A bench robot's hollow foot has to be closed from below against dust and splashes, yet open again for access to the wiring; 3,000 are needed a year. Measured upward from the bench face, the foot has a round recess of 98 mm diameter and 4 mm depth, whose floor holds six M3 threads on a 90 mm circle, the first at 0°, and inside them an O-ring 80 x 1.5 in a seat 1.15 mm deep around a 76 mm opening. Nothing, screw heads included, may reach the bench face, and the only load is the squeeze of the O-ring.

The job is a flat lid that presses an O-ring and stays inside a 4 mm recess. A plain disc does it, laser cut from 1.5 mm aluminium 5052-H32 with no bends or machining.

- Diameter 97.4 mm leaves 0.3 mm all round in the recess.
- Six 3.4 mm holes on the 90 mm circle take M3 button-head screws. The screws stand 45 mm apart, close enough for a thin sheet under a light seal load.
- The height adds up: 1.5 mm of sheet and 1.65 mm of screw head fill 3.15 mm, so the heads stay 0.85 mm clear of the bench.
- Pulled down flat, the disc squeezes the 1.5 mm cord to 1.15 mm. The screws lie outside the O-ring, so their holes need no seals.

The part in FreeCAD (millimetres):

```python
"""Base cover. z = 0 is its underside, which sits 2.5 mm above the bench face."""

import math
import FreeCAD as App
import Part
from FreeCAD import Vector

CLEARANCE = {2: 2.4, 2.5: 2.9, 3: 3.4, 4: 4.5, 5: 5.5, 6: 6.6}
BASE_RECESS_D = 98
BASE_COVER = 1.5
BASE_COVER_PCD = 90
BASE_COVER_N = 6


def polar(radius, angle):
    return radius * math.cos(math.radians(angle)), radius * math.sin(math.radians(angle))


def circle_of(pcd, count, start=None):
    """Points on a bolt circle; unless told otherwise they straddle the x axis."""
    return [polar(pcd / 2, (180 / count if start is None else start) + k * 360 / count) for k in range(count)]


BASE_COVER_SCREWS = circle_of(BASE_COVER_PCD, BASE_COVER_N, 0)

cover = Part.makeCylinder(BASE_RECESS_D / 2 - 0.3, BASE_COVER)
for x, y in BASE_COVER_SCREWS:
    cover = cover.cut(Part.makeCylinder(CLEARANCE[3] / 2, BASE_COVER + 2, Vector(x, y, -1)))

result = cover
Part.show(result)
```
